We need the right tail surface of a tailsitter drone. It rises 35 degrees from the fuselage to a motor pod of 40 mm diameter, whose axis is 239 mm from the aircraft's middle, measured along the surface.

Take x from the pod's front face, forward positive. A carbon spar of 6.95 mm aims at the pod's axis at x -67, stops 6 mm short of it, and runs inward and forward at 26 degrees. Parallel to it are the pod's leads, in line with x -85, and a 3.95 mm pin in line with x -107; the pin enters the fuselage and fixes the incidence. The leads end at the root in a plug of 14 x 5.6 x 24 mm. All three slide into the fuselage together.

A 165 mm propeller turns 10.5 mm ahead of the pod's face; stay 5 mm clear of it. The spar carries the pod's 9 N of thrust. The surface must trim the aircraft in cruise and survive 30 K of warming. 150 a year.

Spar, pin, plug and leads all run inside this surface, so I want their sleeves, pocket and duct made with the skin. Sintered PA12 does that in one piece. The skin is 0.8 mm, with three open ribs, and both ends are open so that the powder blows out.

The section is symmetric and 12 per cent thick. The chord falls from about 150 mm at the root to 73 at the pod, where the spar's bore leaves only some 0.9 mm of nylon on each side. The leading edge sweeps back and passes the propeller's tips by about 5.5 mm.

Nylon grows with heat and carbon hardly does: about 0.5 mm over the 180 mm between fuselage and pod at 30 K. The panel is therefore bonded to its spar near the pod only, in a 7.2 mm bore. At the root a sleeve reamed to 7 mm slides on the spar, and the panel ends 1 mm short of the fuselage.

CAD program (CadQuery, mm):

```python
"""Right tail, drawn flat, without its slope of 35 degrees: x from the pod's front face, y from the pod's axis towards the fuselage, z out of the upper side."""

import math
import cadquery as cq

REAR_POD = (162, 196, 127.5)
BODY = (42, 0, 29.5, 17.5, 25, 19.5, 26.5, -35)
AFT_ROWS = [(0, 4, 3.5, 3, 5.5, 2.5, 6, 7, -1), (92, *BODY), (420, *BODY)]
BELLY = ((0.82, 0.7), (0.75, 1.25))  # control points of the belly, as parts of its half width and depth
CROWN = 0.6  # the same for the crown
TAB_PLAY = 0.1
SOCKET_FLOOR, SOCKET_PLAY = 7, 0.2
SPAR_FIT = 0.05  # the sockets are reamed H7; spars and plugs are so much smaller
ROOT_BODY = (14, 5.6)
ROOT_SOCKET_AT, ROOT_SOCKET_H, ROOT_PLUG_H = 20, 10, 24  # the socket's back lies so far out from the middle
ROOT_FLOAT = 1.5  # plug and tail pin stand so far short of home, and follow the sliding root
ROOT_PLUG_AT = ROOT_SOCKET_AT + ROOT_SOCKET_H + ROOT_FLOAT
FEED_WIRES = ((3, "red silicone"), (3, "black silicone"), (1.6, "white silicone"))
SLOPE, SWEEP = 35, -26
ROWS = [(0, -50, 64), (-225, 95, 161)]
SPARS, PIN = [(-67, 7, 241)], (-107, 4, 60)
LEAD_X = -85
RIBS = (-62, -107, -152)
FOIL_THICK = 0.12  # NACA 0012, which trims the aircraft in cruise
TRAILING_EDGE = 0.9
PANEL_WALL, END_RIB = 0.8, 1
ROOT_GAP = 1  # a panel is bonded at its tip only, and its root slides on the spar: 30 K of warming takes about half of this gap
FOIL_NOSE, FOIL_TAIL = 1.6, 9  # solid behind the leading edge and before the trailing edge
SLEEVE_WALL = 1
ROOT_SLEEVE = 105
TIP_SLEEVE = 42
RIB_PLAY, GLUE_PLAY = 0.6, 0.3  # on the diameter: in the ribs, and in sintered pockets that are bonded
ROOT_MOUTH, LEAD_IN = 50, 0.5  # the root sleeves begin so far out from the aircraft's middle; the spar's is reamed H7 and stays dry, the pin's is bonded
LEAD_SLOT = (10, 5.4)
RIB_WINDOW, RIB_OPEN, RIB_POST = (0.08, 0.78), 0.5, 1.5  # every rib is open over that part of chord and thickness, but for a post round each spar
PLUG_HEAD = 12
POD_R, POD_FRONT, POD_STRAIGHT, POD_TIP, POD_POINT = 20, -3, -75, (-191, 2.3), -192.8
POD_CURVE = [(-115, 18), (-150, 12)]
FAR = 200  # reach of a cut that goes right through


def ruled_loft(wires):
    return cq.Workplane(obj=cq.Solid.makeLoft(wires, True))


def hull_outline(row, depth=0):
    """The fuselage's section at that depth under the outer face."""
    x, w, z, shoulder_w, shoulder_z, foot_w, foot_z, top, keel = row
    across, up = 1 - 1.15 * depth / w, 1 - depth / (top - z)
    w, down = w * across, z - keel - depth
    shoulder, foot = (shoulder_w * across, z + (shoulder_z - z) * up), (foot_w * across, z + (foot_z - z) * up)
    crown = (foot[0] * CROWN, foot[1] + (top - depth - foot[1]) * 4 / 3)
    belly = [(w, z), *((w * a, z - down * b) for a, b in BELLY)]
    flip = lambda points: [(-y, h) for y, h in reversed(points)]
    return (
        cq.Workplane("YZ", origin=(x, 0, 0))
        .moveTo(w, z)
        .lineTo(*shoulder)
        .lineTo(*foot)
        .bezier([foot, crown, *flip([foot, crown])])
        .lineTo(-shoulder[0], shoulder[1])
        .lineTo(-w, z)
        .bezier([*belly, *flip(belly)][::-1])
        .close()
        .val()
    )


def hull(depth=0):
    """All that lies deeper than depth in the rear of the fuselage."""
    return ruled_loft([hull_outline(row, depth) for row in AFT_ROWS])


def panel_place():
    return cq.Location(REAR_POD, (1, 0, 0), SLOPE)


def spar_reach():
    """From the pod's axis to the aircraft's middle, along a spar."""
    return REAR_POD[1] / math.cos(math.radians(SLOPE)) / math.cos(math.radians(SWEEP))


def spar_plane(x, out):
    """Across a spar, so far out from the aircraft's middle; z points outward along it, y out of the panel's face. In the panel's frame."""
    sweep = math.radians(SWEEP)
    way = cq.Vector(math.sin(sweep), math.cos(sweep), 0)
    origin = cq.Vector(x, 0, 0) - way * (spar_reach() - out)
    return cq.Workplane(cq.Plane(origin, cq.Vector(0, 0, 1).cross(way), way))


def spar_cone(x, out, r1, r2):
    plane = spar_plane(x, out).plane
    return cq.Solid.makeCone(r1, r2, LEAD_IN, plane.origin, plane.zDir)


def rods():
    """Spars and pin: x, diameter, and where each ends along it."""
    spars = [(x, d, SOCKET_FLOOR + PLUG_HEAD + length) for x, d, length in SPARS]
    return spars + [(*PIN[:2], SOCKET_FLOOR + ROOT_FLOAT + PIN[2])]


def foil_point(u, chord):
    """Half the thickness at that part of the chord."""
    return 5 * FOIL_THICK * chord * (0.2969 * u**0.5 - 0.126 * u - 0.3516 * u**2 + 0.2843 * u**3 - 0.1036 * u**4) + TRAILING_EDGE / 2 * u


def foil(row, wall=0):
    """An aerofoil, or the room inside its wall."""
    y, lead, chord = row
    first, last = (FOIL_NOSE / chord, 1 - FOIL_TAIL / chord) if wall else (0, 1)
    points = []
    for k in range(-10, 11):
        u = first + (last - first) * (k / 10) ** 2
        half = foil_point(u, chord)
        if wall:  # the room's own nose is as round as the outer one
            half = min(half, foil_point(u - first * 0.8, chord)) - wall
        points.append((lead - u * chord, math.copysign(half, k) * bool(k)))
    return cq.Workplane("XZ", origin=(0, y, 0)).spline(points, parameters=list(range(len(points)))).close().val()


def rib_window(row):
    y, lead, chord = row
    first, last = RIB_WINDOW
    stations = [first + (last - first) * k / 6 for k in range(7)]
    upper = [(lead - u * chord, RIB_OPEN * foil_point(u, chord)) for u in stations]
    lower = [(x, -z) for x, z in reversed(upper)]
    return (
        cq.Workplane("XZ", origin=(0, y, 0))
        .spline(upper, parameters=stations)
        .lineTo(*lower[0])
        .spline(lower, parameters=[-u for u in reversed(stations)])
        .close()
        .val()
    )


def pod_body(grow):
    """The pod's outer shape, grown all round, from the cowl's joint to the point."""
    return (
        cq.Workplane("XY")
        .moveTo(POD_POINT, 0)
        .lineTo(POD_FRONT, 0)
        .lineTo(POD_FRONT, POD_R + grow)
        .lineTo(POD_STRAIGHT, POD_R + grow)
        .spline([(x, r + grow) for x, r in (*POD_CURVE, POD_TIP)], tangents=[(-1, 0), (-1, -0.25)], includeCurrent=True)
        .close()
        .revolve(360, (0, 0, 0), (1, 0, 0))
    )


def sleeve_bores():
    """The machined bores: x, diameter, and where each begins and ends. The spars slide at the root, and are bonded at the tip, as the pin is at the root."""
    reach = spar_reach()
    bores = [bore for x, d, _ in SPARS for bore in ((x, d, ROOT_MOUTH, ROOT_SLEEVE), (x, d + SOCKET_PLAY, reach - TIP_SLEEVE, reach - POD_R / 2))]
    return bores + [(PIN[0], PIN[1] + SOCKET_PLAY, ROOT_MOUTH, ROOT_SLEEVE)]


def panel_shell():
    """A hollow, ribbed panel between the fuselage and the pod, with sleeves for its spars. Two webs make a smooth duct for the leads, and carry the root plug's pocket.
    All ribs and both ends are open, so that the powder is blown straight through; fuselage and pod cover the ends."""
    to_panel, reach = panel_place().inverse, spar_reach()
    inside = ruled_loft([foil(row, PANEL_WALL) for row in ROWS])
    plug_floor, pocket = ROOT_PLUG_AT + ROOT_PLUG_H + SLEEVE_WALL, [size + GLUE_PLAY for size in ROOT_BODY]
    pocket_block = (
        spar_plane(LEAD_X, plug_floor)
        .rect(pocket[0] + 2 * SLEEVE_WALL, pocket[1] + 2 * SLEEVE_WALL)
        .extrude(-ROOT_MOUTH)
    )

    # from the root to the first rib, each on a web between the skins
    sleeves = cq.Workplane()
    for x, d, _ in rods():
        sleeves = sleeves.union(spar_plane(x, 0).circle((d + SOCKET_PLAY) / 2 + SLEEVE_WALL).extrude(ROOT_SLEEVE))
        sleeves = sleeves.union(spar_plane(x, 0).rect(PANEL_WALL, FAR).extrude(ROOT_SLEEVE))
    sleeves = sleeves.intersect(cq.Workplane("XZ", origin=(0, RIBS[-1], 0)).rect(4 * FAR, 4 * FAR).extrude(FAR))

    windows = ruled_loft([rib_window(row) for row in ROWS])
    for x, d, end in rods():
        length = reach if end > ROOT_SLEEVE else ROOT_SLEEVE + RIB_POST
        windows = windows.cut(spar_plane(x, 0).rect(d + 2 * RIB_POST, FAR).extrude(length))

    room = (
        inside.cut(hull(-ROOT_GAP - END_RIB).val().moved(to_panel))
        .cut(pod_body(END_RIB))
        .cut(cq.Workplane("XY").pushPoints([(0, y) for y in RIBS]).box(4 * FAR, PANEL_WALL, FAR))
        .union(windows)
        .cut(sleeves)
    )
    for x, d, _ in SPARS:
        room = room.cut(spar_plane(x, reach - TIP_SLEEVE).rect(d + SOCKET_PLAY + 2 * SLEEVE_WALL, FAR).extrude(TIP_SLEEVE))
    room = room.cut(spar_plane(LEAD_X, 0).rect(LEAD_SLOT[0] + 2 * PANEL_WALL, FAR).extrude(reach + POD_R))
    room = room.cut(pocket_block)

    duct = inside.intersect(spar_plane(LEAD_X, 0).rect(LEAD_SLOT[0], FAR).extrude(reach + POD_R)).cut(pocket_block)

    bores = cq.Workplane()
    for x, d, _ in rods():
        bores = bores.union(spar_plane(x, 0).circle((d + RIB_PLAY) / 2).extrude(ROOT_MOUTH - LEAD_IN))
        bores = bores.union(spar_cone(x, ROOT_MOUTH - LEAD_IN, (d + RIB_PLAY) / 2, (d - SPAR_FIT) / 2))
    for x, d, _ in SPARS:
        bores = bores.union(spar_plane(x, ROOT_SLEEVE).circle((d + RIB_PLAY) / 2).extrude(reach - TIP_SLEEVE - ROOT_SLEEVE))
        bores = bores.union(spar_cone(x, reach - TIP_SLEEVE, (d + SOCKET_PLAY) / 2 + LEAD_IN, d / 2))
    for x, d, start, end in sleeve_bores():
        bores = bores.union(spar_plane(x, start - LEAD_IN).circle(d / 2).extrude(end - start + 2 * LEAD_IN))

    return (
        ruled_loft([foil(row) for row in ROWS])
        .cut(hull(-ROOT_GAP).val().moved(to_panel))
        .cut(pod_body(TAB_PLAY / 2))
        .cut(room)
        .cut(duct)
        .cut(bores)
        .cut(spar_plane(LEAD_X, plug_floor).rect(LEAD_SLOT[0], FEED_WIRES[0][0] + 1).extrude(-ROOT_MOUTH))
        .cut(spar_plane(LEAD_X, plug_floor - SLEEVE_WALL).rect(*pocket).extrude(-ROOT_MOUTH))
    )


left = panel_shell()

result = left.mirror("XZ")
```
